An oven door's latch hooks behind a roller. Design the bracket that holds the roller to the cabinet.

- Datum: on the cabinet's flat side, midway between two M5 threads at y ±18. x points away from the cabinet, y rearward, z up.
- Roller: upright axis at x 24.4, y -46.2; 8 across, 29.4 long, on a 5 mm pin that needs support at both ends. The pin is made for 34 mm over the supports.
- The hook, 5 thick at z 0, enters between the supports. Its tip comes within 3 mm of the cabinet, as far back as y -28.5; from there its back slopes outward to x 31 at y 6.
- The latch's handle closes over everything: at x 33 by the roller, 32 at y -28 and 28 at y 23.
- Load: 680 N forward on the roller and 295 N toward the cabinet, when someone forces the handle with 70 N, 86 from its pivot, while something holds the door 0.43 mm ajar. The lever of the forward pull is 8.9 there: 70 x 86 / 8.9 = 680. It shrinks as the handle goes home, so the pull can grow further.
- The roller must be adjustable by 1.5 mm either way along y.
- Room: z ±28.
- Wiped with alcohol. 2,000 a year.

The roller needs two supports with a free gap for the hook, which makes this a U: a web on the cabinet and two ears. It is laser cut from 2 mm stainless 304 and bent twice, so it needs no weld or paint.

It is 34 over the ears and 30 inside, which leaves the roller 0.6 of play. The web is 56 long and starts at y -28, just behind the hook's tip; in front of that only the ears go on to the roller. They end at x 30.4, about 1.6 under the handle at the closest.

The pin's holes are 5.2. Beside them an ear is about 14 wide, so 680 / 2 / ((14 - 5.2) x 2) = 19 MPa. The pull acts 24.4 from the cabinet, and the push toward the cabinet 18 in front of the web. Both tip the keeper over the web's front edge, 46 from the rear screw, which holds (680 x 24.4 + 295 x 18) / 46 = 476 N, easy for M5.

Slots with 3 mm between centres set how far the latch draws the door in. They lie along the pull, so only friction holds the keeper there: tightened to 3 N m, each screw clamps with about 3,000 N, and 2 x 3000 x 0.15 = 900 N. A harder pull slides the keeper forward, and it must be set again.

CAD program (build123d, mm):

```python
"""Keeper. A clevis on the cabinet's side, behind the latch's handle. Origin: on that side, between its screws; here x points into the cabinet, so the roller lies at x -24.4"""

import math
from build123d import *

WIDTH = 480
SIDE = WIDTH / 2
M5_CLEAR = 5.5
PLATE_PITCH = 36
PIVOT_X = -261
PIVOT_Y = -36
ROLLER_REACH = 28
ROLLER_ANGLE = 97
ROLLER_X = PIVOT_X + ROLLER_REACH * math.cos(math.radians(ROLLER_ANGLE))
ROLLER_Y = PIVOT_Y + ROLLER_REACH * math.sin(math.radians(ROLLER_ANGLE))
KEEPER_H, KEEPER_T, KEEPER_L, KEEPER_Y, KEEPER_PIN = 34, 2, 56, 38, 5


def outline(points):
    """A face through corners (u, v), or (u, v, radius) where they are rounded."""
    corners = [p[:2] for p in points]
    if sum(a[0] * b[1] - a[1] * b[0] for a, b in zip(corners, corners[1:] + corners[:1])) < 0:
        corners.reverse()
    with BuildSketch() as face:
        Polygon(*corners, align=None)
        for u, v, radius in (p for p in points if len(p) == 3):
            fillet(face.vertices().sort_by_distance((u, v, 0))[0], radius)
    return face.sketch


def bent(points, t, r=None):
    """Section of a folded strip. The points run along one face, and the metal lies to their left; a third number is that bend's own radius."""
    path, insides = [Vector(p[:2]) for p in points], [p[2] if len(p) == 3 else r or t for p in points]
    ways = [(b - a).normalized() for a, b in zip(path, path[1:])]
    near, far = [], []
    for p, r, a, b in zip(path, insides, ways[:1] + ways, ways + ways[-1:]):
        q = p + Vector(-a.Y - b.Y, a.X + b.X) * (t / (1 + a.dot(b)))
        turn = a.cross(b).Z
        radii = ((), ()) if abs(turn) < 1e-9 else ((r + t,), (r,)) if turn > 0 else ((r,), (r + t,))
        near.append((p.X, p.Y, *radii[0]))
        far.append((q.X, q.Y, *radii[1]))
    return outline(near + far[::-1])


x, y, root = ROLLER_X + SIDE, ROLLER_Y - KEEPER_Y, -2 * KEEPER_T - 3
with BuildPart() as keeper:
    extrude(Plane.XZ * bent([(x - 6, -KEEPER_H / 2), (0, -KEEPER_H / 2), (0, KEEPER_H / 2), (x - 6, KEEPER_H / 2)], KEEPER_T), KEEPER_L, both=True)
    ear = [(0, -KEEPER_L / 2), (0, KEEPER_L / 2), (root - 4, KEEPER_L / 2, 2), (x - 6, y + 20, 10), (x - 6, y - 6, 6), (x + 5, y - 6, 6), (root, -KEEPER_L / 2, 2)]
    extrude(outline(ear), KEEPER_H, both=True, mode=Mode.INTERSECT)
    with Locations((x, y)):
        Hole(KEEPER_PIN / 2 + 0.1)
    with BuildSketch(Plane.YZ):  # slots set how hard the latch draws
        with GridLocations(PLATE_PITCH, 0, 2, 1):
            SlotCenterToCenter(3, M5_CLEAR)
    extrude(amount=-KEEPER_T, mode=Mode.SUBTRACT)

result = keeper.part
```
